- Removable back cover of a bench machine's wet room. Valves, gas filter and motor are serviced through its opening, and it must need a tool.
- It also lets cooling air past a 450 W motor by natural draught. The motor's body lies between about 140 and 310 mm above the bench.
- Rotating parts are behind it: a 12 mm finger must not pass.
- Heights are from the bench, widths from the machine's middle.
- It lies on two steel posts, with M5 threads 180 mm either side, at heights 160 and 430 mm. Screws: 16 mm long, head 9.5 mm wide and 2.75 mm high.
- Room: side panels 190 mm either side, a connection plate up to height 132 mm, a steel panel from 489 mm. The side panels' rear edges stand 10 mm behind the posts.
- Yearly need: 120. It must not rust or shed.

Cooling air needs a way in and a way out at different heights. The panel therefore has two fields of nine slots, centred 190 and 440 mm above the bench. Cool air enters level with the motor's lower half, and warm air leaves above it. Each field opens about 49 cm² (9 × 550 mm²). The slots are 80 mm long but only 7 mm wide, so a 12 mm finger stays out.

The panel is routed from 10 mm polypropylene, flush with the side panels' edges. At 378 × 355 mm it keeps 1 mm clear on every side, so it lifts off and can grow without jamming.

The sheet grows more than the steel posts. Screw holes of 7 mm leave an M5 screw 1 mm of play all round, and 12 mm counterbores, 3.5 mm deep, sink the heads and let them shift. The slots end 40 mm short of the screws' centres, which leaves solid sheet where the panel is clamped.

CAD program (CadQuery, mm):

```python
"""Rear panel, drawn lying on its outer face: x runs from the machine's middle, y is the height above the bench, and z = 0 lies on the posts."""

import cadquery as cq

WIDTH = 400
SKIN = 10
SEAM_Z = 511
INNER = WIDTH / 2 - SKIN
AIR_SLOT, AIR_GRID, AIR_FIELDS = (80, 7), (100, 16, 3, 3), [(0, 190), (0, 440)]
TUBE = 20
SHEET = 2
RAIL_X = INNER - TUBE / 2
FRAME_TOP = SEAM_Z - SHEET
POST_TOP = FRAME_TOP - TUBE
REAR_SCREW_Z = (160, 430)
PANEL_HOLE, PANEL_BORE, PANEL_SINK = 7, 12, 3.5  # wide holes let the polypropylene grow
UTILITY_TOP = 132


def both_sides(*points):
    return [(side * u, v) for u, v in points for side in (-1, 1)]


REAR_SCREWS = both_sides(*[(RAIL_X, z) for z in REAR_SCREW_Z])

piece = cq.Workplane("XY", origin=(1 - INNER, UTILITY_TOP + 1, -SKIN)).box(
    2 * (INNER - 1), (POST_TOP - 1) - (UTILITY_TOP + 1), SKIN, centered=False
)

underside = cq.Plane(origin=(0, 0, -SKIN), xDir=(-1, 0, 0), normal=(0, 0, -1))
piece = (
    piece.copyWorkplane(cq.Workplane(underside))
    .pushPoints(REAR_SCREWS)
    .cboreHole(PANEL_HOLE, PANEL_BORE, PANEL_SINK)
)

for x, y in AIR_FIELDS:  # air for the motor
    piece = (
        piece.copyWorkplane(cq.Workplane("XY", origin=(x, y, 0)))
        .rarray(*AIR_GRID)
        .slot2D(*AIR_SLOT)
        .cutBlind(-SKIN)
    )

result = piece
```
